To close a toy robot's see-through chest from behind, this shell meets the front half in a seam at y 0 (y rearward, x from the middle, z up from the ground). The front half offers four screw bosses, 4.6 mm across, that end at y −12, at x ±15.5, z 112.5 and x ±16, z 74, for tapping screws 8 mm long with 4.4 mm heads. Inside, a gear column and the screws on its back reach to y 15; the column passes out through floor and neck, where it is 16 mm wide and reaches to y 8, with leads behind it to y 10. At the sides, arm stubs 14 mm across turn at z 103.5 and pass out between x ±31.6 and ±34.6; rings 22 mm across on their inner ends reach in to x ±20.75. On top, the head's walls rest at x ±20, z 124.4, and may press with 50 N; the head's floor, 1.6 mm thick, closes round the neck, which holds it. It stands on a deck at z 64 under two hooks (x ±12.45 to ±17.25, up to y 10, lips 1.7 mm above it), and 100,000 are made a year.

The shell is clear ABS, 1.6 mm thick, moulded in polished steel and drawn to the rear. It bulges to y 25, which leaves about 8 mm behind the column.

The screws are short and their bosses lie 12 mm beyond the seam, so four hollow towers reach through to them. Each is 7.6 mm across at its tip, seats the screw head at y −10.5 and lets the driver in from behind. A socket 1 mm deep in its end takes the boss with 0.1 mm of room all round and lines up the halves. Ribs tie the towers to the wall.

Tongues 1.4 mm long at the sides keep the seam from stepping. Slots in the floor let it slide under the hooks' lips. Each shoulder hole is half of a 14.3 mm circle, open at the seam. The two neck rails are 12 mm long, and 1.6 mm thick at the seam. Their draft and the head's open a gap between them that grows to 0.3 mm at the rails' rear ends, so the head presses near the seam: on the first 2 mm of both rails, 50 N is 8 MPa, and clear ABS yields at about 40.

CAD program (CadQuery, mm):

```python
"""Torso back."""

import math
import cadquery as cq

WALL = 1.5
CLEAR_WALL = 1.6
DRAFT, RIB_DRAFT, SHELL_DRAFT = 1, 0.6, 1.5
SHUT_OFF = 3  # the lean of notches and windows, where the mould's halves shut on each other
FILLET, RIB_FILLET = 0.8, 0.4  # inside corners between walls, and at the roots of ribs
SEAM_LIP = 1.4
PASS, HEAD_ROOM, BOSS, TOWER = 2.6, 5, 4.6, 7.6  # tapping screws and their bosses
DECK_Z = 64
HOOK_X = 12.4
HOOK_BACK = 10
HOOK_T = 2.5
COLUMN_X = 8
COLUMN_BACK = 8
LED_Y = 10.2
TORSO, TORSO_BACK = (28.5, 29, 93.5, 3.8, 0.15), 25
WAIST_X, WAIST_BACK = 19.5, 17
WAIST_FILLET = 0.6  # inside, clear of the hull's hooks
NECK_X, NECK_BACK, NECK_LIP = 14, 14, 3
SHOULDER_Z, SOCKET_X, SOCKET_R, SOCKET_END = 103.5, 34.6, 13.2, 3
TORSO_SCREWS, TORSO_TOWER = [(x * s, z) for s in (-1, 1) for x, z in ((15.5, 112.5), (16, 74))], 12
HEAD_LOW = 124.4
THROAT_X = 21
STUB_R = 7
FAR = 300
NECK_TOP = HEAD_LOW + CLEAR_WALL + NECK_LIP


def slope(degrees):
    return math.tan(math.radians(degrees))


def post(d, root, way, length, draft):
    """A round boss or core pin, d across at its tip and wider towards its root by the draft."""
    return cq.Solid.makeCone(d / 2 + length * slope(draft), d / 2, length, cq.Vector(*root), cq.Vector(*way))


def prism(x0, x1, z0, z1, start, end, draft):
    """A rectangle extruded along Y; by the draft it narrows from start to end."""
    width, height = abs(x1 - x0), abs(z1 - z0)
    less = 2 * abs(end - start) * slope(draft)
    return (
        cq.Workplane("XZ", origin=((x0 + x1) / 2, start, (z0 + z1) / 2))
        .rect(width, height)
        .workplane(offset=start - end)
        .rect(width - less, height - less)
        .loft(ruled=True)
    )


def notch(x0, x1, z0, z1, depth):
    """A notch in the seam that has this outline at its bottom and opens towards its mouth."""
    return prism(x0, x1, z0, z1, depth, -3, -SHUT_OFF)


def oval(outline, y, less=0.0):
    """A full oval across Y."""
    a, b, middle, full, flare = outline
    points = []
    for k in range(32):
        angle = math.radians(k * 360 / 32 - 90)
        c, s = math.cos(angle), math.sin(angle)
        reach = (abs(c) ** full + abs(s) ** full) ** (-1 / full)
        points.append(cq.Vector((a - less) * c * reach * (1 + flare * s * reach), y, middle + (b - less) * s * reach))
    return cq.Wire.assembleEdges([cq.Edge.makeSpline(points, periodic=True, parameters=list(range(33)))])


def cushion(outline, end, shoulder, wall=0.0, past=0.0):
    """A body that rises along Y from an oval at the seam and rounds off by shoulder to a flat at end; with wall, the room inside it, which is rounded at the flat where it runs past the seam."""
    depth = end - wall
    heights = [(depth + past) * k / 11 - past for k in range(12)]
    ovals = [oval(outline, h, wall + h * slope(SHELL_DRAFT) + shoulder * (h / depth) ** 5) for h in heights]
    body = cq.Workplane(obj=cq.Solid.makeLoft(ovals))
    return body.faces(">Y").edges().fillet(FILLET) if past else body


def screw_well(seat, depth, through):
    """The room for a screw's head and the driver, from its seat outward along Y, and the hole under it."""
    return (
        cq.Workplane("XY", origin=seat)
        .polyline([
            (0, -through),
            (PASS / 2, -through),
            (PASS / 2, 0),
            (HEAD_ROOM / 2, 0),
            (HEAD_ROOM / 2 + depth * slope(RIB_DRAFT), depth),
            (0, depth),
        ])
        .close()
        .revolve(360, (0, 0, 0), (0, 1, 0))
    )


def side_sockets(z, radius, inner, end, wall):
    """A round socket on each side; its end has draft both ways from the seam."""
    r, tip, low = radius - wall, end - wall, end - wall - 20 * slope(RIB_DRAFT)
    ends = (
        cq.Workplane("XY")
        .polyline([(-low, -20), (low, -20), (tip, 0), (low, 20), (-low, 20), (-tip, 0)])
        .close()
        .extrude(FAR)
    )
    return [
        cq.Workplane("XZ", origin=(0, 0, z))
        .polyline([(s * inner, 0), (s * inner, r), (s * (tip - 0.5), r), (s * (tip + 0.5), r - 1), (s * (tip + 0.5), 0)])
        .close()
        .revolve(360, (0, 0, 0), (1, 0, 0))
        .intersect(ends)
        for s in (-1, 1)
    ]


def torso_bodies(wall=0.0, past=0.0):
    inset = wall - past * slope(DRAFT)

    def slab(half, z0, z1, depth):
        return prism(-half + inset, half - inset, z0 + inset, z1 - inset, -past, depth - wall, DRAFT)

    waist, neck = slab(WAIST_X, DECK_Z, DECK_Z + 16, WAIST_BACK), slab(NECK_X, 112, NECK_TOP, NECK_BACK)
    if past:  # rounded everywhere but at the seam
        waist = waist.edges("not <Y").fillet(WAIST_FILLET)
        neck = neck.edges("not <Y").fillet(FILLET)
    sockets = side_sockets(SHOULDER_Z, SOCKET_R, 20, SOCKET_X - wall * (SOCKET_END / CLEAR_WALL - 1), wall)
    return [cushion(TORSO, TORSO_BACK, 8, wall, past), waist, neck, *sockets]


def torso_openings():
    """Notches in the seam: for the arms' stubs, the column, its leads and the hull's hooks."""
    cuts = [
        cq.Solid.makeCylinder(STUB_R + 0.15, 8, cq.Vector(s * (SOCKET_X - 4), 0, SHOULDER_Z), cq.Vector(s, 0, 0))
        for s in (-1, 1)
    ]
    depth = COLUMN_BACK + 0.1
    half = COLUMN_X + 0.2 - depth * slope(DRAFT)
    for z0, z1 in ((DECK_Z - 2, DECK_Z + 3), (HEAD_LOW, NECK_TOP + 2)):
        cuts.append(notch(-half, half, z0, z1, depth))
        cuts.append(notch(-6.5, 6.5, z0, z1, LED_Y + 0.6))
    for s in (-1, 1):
        cuts.append(notch(s * (HOOK_X - 0.15), s * (HOOK_X + HOOK_T + 0.15), DECK_Z - 2, DECK_Z + 3, HOOK_BACK + 0.2))
    return cuts


def seam_lips(outline, x, low, high):
    """The tongue on a rear shell, from x outward on each side."""
    plug = cq.Workplane(obj=cq.Solid.extrudeLinear(oval(outline, 0, 1), [], cq.Vector(0, -SEAM_LIP, 0)))
    return [
        plug.intersect(cq.Workplane("XY", origin=(s * (x + FAR) / 2, 0, (low + high) / 2)).box(FAR - x, 10, high - low))
        for s in (-1, 1)
    ]


def tied_tower(x, z, past, body):
    """A tower in a rear shell, from the wall to the seam. A rib, rounded into the tower, ties it to the wall."""
    trunk = post(TOWER + 2 * (past + 1) * slope(RIB_DRAFT), (x, 35, z), (0, -1, 0), 35, RIB_DRAFT)
    outward = cq.Vector(x, 0, z - body.val().Center().z).normalized()
    web = (
        prism(2, 12, -0.7, 0.7, 1, 35, -RIB_DRAFT)
        .rotate((0, 0, 0), (0, 1, 0), -math.degrees(math.atan2(outward.z, outward.x)))
        .translate((x, 0, z))
    )
    root = cq.Vector(x, 18, z) + outward * (TOWER / 2)
    return (
        cq.Workplane(obj=trunk)
        .union(web)
        .edges()
        .filter(lambda e: e.Length() > 30 and (e.Center() - root).Length < 2)
        .fillet(RIB_FILLET)
        .intersect(body)
    )


def make_torso_back():
    middle = cushion(TORSO, TORSO_BACK, 8, CLEAR_WALL / 2)
    half, *others = torso_bodies()
    for body in others:
        half = half.union(body)
    half = half.cut(cq.Workplane("XY", origin=(0, -FAR / 2, 0)).box(2 * FAR, FAR, 2 * FAR))

    for s in (-1, 1):
        for low, high in ((HEAD_LOW - 4.4, HEAD_LOW - 0.2), (HEAD_LOW + CLEAR_WALL + 0.15, NECK_TOP - 0.05)):  # a shoulder and a lip that hold the head
            half = half.union(prism(s * (NECK_X - 1.5), s * (NECK_X + NECK_LIP), low, high, 0, NECK_BACK - 2, DRAFT))
        # rails that the head's walls stand on
        half = half.union(prism(s * (THROAT_X - CLEAR_WALL), s * THROAT_X, HEAD_LOW - 5.4, HEAD_LOW, 0, NECK_BACK - 2, RIB_DRAFT))

    for lip in seam_lips(TORSO, 20, 81, 89):
        half = half.union(lip)
    for room in torso_bodies(CLEAR_WALL, 3):
        half = half.cut(room)
    for opening in torso_openings():
        half = half.cut(opening)

    for x, z in TORSO_SCREWS:
        half = half.union(tied_tower(x, z, TORSO_TOWER, middle))
        # the towers' ends, which reach past the seam
        half = half.union(post(TOWER, (x, 0, z), (0, -1, 0), TORSO_TOWER + 1, RIB_DRAFT))
    for x, z in TORSO_SCREWS:
        half = half.cut(screw_well((x, WALL - TORSO_TOWER, z), 60, WALL))
        half = half.cut(post(BOSS + 0.2, (x, -TORSO_TOWER - 1, z), (0, 1, 0), 1, 10))
    return half


result = make_torso_back()
```
